Under a well in a robot's forearm cover, one part carries the conduit and the user's connectors.

Datum: x up its 25° slope on the midline, y across, z square to its top face.

- Conduit gland M32 × 1.5 at x 84, with 80 N sideways pull 54 mm above the top.
- 25-way D-sub socket at x 36: cut-out 13 × 44.3 mm, M3 screws 47 mm apart across.
- M10 air unions at (0, 0) and (15.5, ±13).
- Guard feet at (58, ±21), screwed with M4 from below.
- The cover's M4 screws come from above at (111, ±25).
- Support: two upright walls, 65 mm apart inside. M4 screws come through them from outside at x 66.3, z −17.7 and x 84.4, z −26.1.
- The cover's inside is 72 mm wide and closes behind in a round of 36 mm radius about x 11.
- 600 a year, indoors.

Everything mounts on one sloping plane between two walls, which suits bent sheet: 2 mm DC01, laser cut and painted. The plate is 65 mm wide and 145 mm long, with a round rear end that follows the cover.

Two flanges, 34 mm deep, run down from x 54 to 100. They reach the support's screws and stand beside the gland, where the load is. The conduit's pull makes 80 × 54 = 4.3 N m. Half goes to each flange over 46 mm of sheet, about 70 MPa.

Sheet of 2 mm would hold under three turns of an M4 thread, and loose nuts behind the screws for cover and walls would be hard to hold. Those six holes are drilled 5.4 mm for clinch nuts. The guard's two holes are plain, 4.5 mm, because its feet are threaded. The gland gets 33 mm and each union 10.4 mm.

The part in build123d (millimetres):

```python
"""Service deck. Carries the conduit, the user's socket and the air unions under the cover's well."""

import math
from build123d import *

LOW = (Align.CENTER, Align.CENTER, Align.MIN)


def both_sides(corners):
    """A half outline and its mirror image across the first axis."""
    return [*corners, *[(u, -v, *radius) for u, v, *radius in corners[::-1] if v]]


CLEARANCE = {3: 3.4, 4: 4.5, 5: 5.5, 6: 6.6, 8: 9}
CLINCH_HOLE = {4: 5.4}
PLATE_CORNER = 3
GLAND_HOLE = 33
DECK_ORIGIN, DECK_TILT, DECK_T = (-15.5, 0, 566), 25, 2
DECK = Plane(DECK_ORIGIN, x_dir=(math.cos(math.radians(DECK_TILT)), 0, math.sin(math.radians(DECK_TILT))),
             z_dir=(-math.sin(math.radians(DECK_TILT)), 0, math.cos(math.radians(DECK_TILT))))
DECK_BACK, DECK_FRONT, DECK_HALF = -22, 123, 32.5
DECK_FLANGE, DECK_FLANGE_H = (54, 100), 34
DECK_GLAND_X, DECK_SOCKET_X = 84, 36
DECK_UNIONS = [(0, 0), (15.5, -13), (15.5, 13)]
COVER_SCREWS = [(111, -25), (111, 25)]
STAND_SCREWS = [(52, 578), (72, 578)]                                # level x and upright z in the forearm, like DECK_ORIGIN; turned to the slope below
UNION_THREAD = 10
DSUB_PITCH = 47
DSUB_CUT = (44.3, 13)
POST_X = (54, 62)
POST_Y = 26
POST_LEG = 10
POST_FEET = [(sum(POST_X) / 2, y * (POST_Y - POST_LEG / 2)) for y in (-1, 1)]


def outline(corners, plane=Plane.XY):
    """A face through corners (u, v), or (u, v, radius) where they are rounded."""
    if sum(a[0] * b[1] - a[1] * b[0] for a, b in zip(corners, [*corners[1:], corners[0]])) < 0:
        corners = corners[::-1]
    with BuildSketch(plane) as sketch:
        Polygon(*[corner[:2] for corner in corners], align=None)
        for u, v, *radius in corners:
            if radius and radius[0]:
                fillet(sketch.vertices().sort_by_distance((u, v, 0))[0], radius[0])
    return sketch.sketch


def oblong(u0, u1, v0, v1, radius=0, plane=Plane.XY):
    return outline([(u0, v0, radius), (u1, v0, radius), (u1, v1, radius), (u0, v1, radius)], plane)


def folded(points, thickness, plane):
    """The edge of a bent sheet along its middle line, with an inside radius of one thickness."""
    ways = [(Vector(*b) - Vector(*a)).normalized() for a, b in zip(points, points[1:])]
    left, right = [], []
    for k, point in enumerate(points):
        before, after = ways[max(k - 1, 0)], ways[min(k, len(ways) - 1)]
        out = Vector(-before.Y - after.Y, before.X + after.X) / (1 + before.dot(after)) * thickness / 2
        turn = before.cross(after).Z
        left.append((point[0] + out.X, point[1] + out.Y, thickness * (1 if turn > 0 else 2) if turn else 0))
        right.append((point[0] - out.X, point[1] - out.Y, thickness * (2 if turn > 0 else 1) if turn else 0))
    return outline(left + right[::-1], plane)


def level(z):
    return Plane.XY.offset(z)


def facing(point, way):
    """A place at a point, with z along the way that a screw comes from."""
    return Plane(point, z_dir=way).location


def down(points, z):
    """Places on a face that looks up."""
    return [Pos(x, y, z) for x, y in points]


def rod(diameter, z0, z1, mode=Mode.ADD):
    with Locations((0, 0, z0)):
        Cylinder(diameter / 2, z1 - z0, align=LOW, mode=mode)


def drilled(places, diameter, depth, proud=0.0):
    """proud: how far a curved or slanted face may stand above the place."""
    with Locations(*places):
        rod(diameter, -depth, proud, Mode.SUBTRACT)


def service_holes(socket, unions, top, thickness):
    """The cut-outs for a D-sub socket and three air unions."""
    with BuildSketch(level(top), mode=Mode.PRIVATE) as cut_out:
        with Locations(socket):
            RectangleRounded(DSUB_CUT[1], DSUB_CUT[0], 1)
            SlotCenterToCenter(DSUB_PITCH, CLEARANCE[3], rotation=90)
    extrude(cut_out.sketch, amount=-thickness, mode=Mode.SUBTRACT)
    drilled(down(unions, top), UNION_THREAD + 0.4, thickness)


FLANGE_SCREWS = [DECK.to_local_coords(Vector(x, 0, z)) for x, z in STAND_SCREWS]
FLANGE_PLACES = [facing((hole.X, side * DECK_HALF, hole.Z), (0, side, 0)) for side in (-1, 1) for hole in FLANGE_SCREWS]

inner, middle = DECK_HALF - 2 * DECK_T, DECK_HALF - DECK_T / 2
with BuildPart() as deck:
    with BuildSketch(level(-DECK_T)):
        add(outline(both_sides([(DECK_BACK + DECK_HALF, DECK_HALF), (DECK_FRONT, DECK_HALF, PLATE_CORNER)])))
        with Locations((DECK_BACK + DECK_HALF, 0)):
            Circle(DECK_HALF)
        for side in (-1, 1):
            add(oblong(DECK_FLANGE[0] - DECK_T, DECK_FLANGE[1] + DECK_T, side * inner, side * 2 * DECK_HALF), mode=Mode.SUBTRACT)
    extrude(amount=DECK_T)
    line = [(-middle, -DECK_FLANGE_H), (-middle, -DECK_T / 2), (middle, -DECK_T / 2), (middle, -DECK_FLANGE_H)]
    extrude(folded(line, DECK_T, Plane.YZ.offset(DECK_FLANGE[0])), amount=DECK_FLANGE[1] - DECK_FLANGE[0])
    drilled([Pos(DECK_GLAND_X, 0)], GLAND_HOLE, DECK_T)
    service_holes((DECK_SOCKET_X, 0), DECK_UNIONS, 0, DECK_T)
    drilled(down(POST_FEET, 0), CLEARANCE[4], DECK_T)
    drilled(down(COVER_SCREWS, 0) + FLANGE_PLACES, CLINCH_HOLE[4], DECK_T)

result = deck.part
```
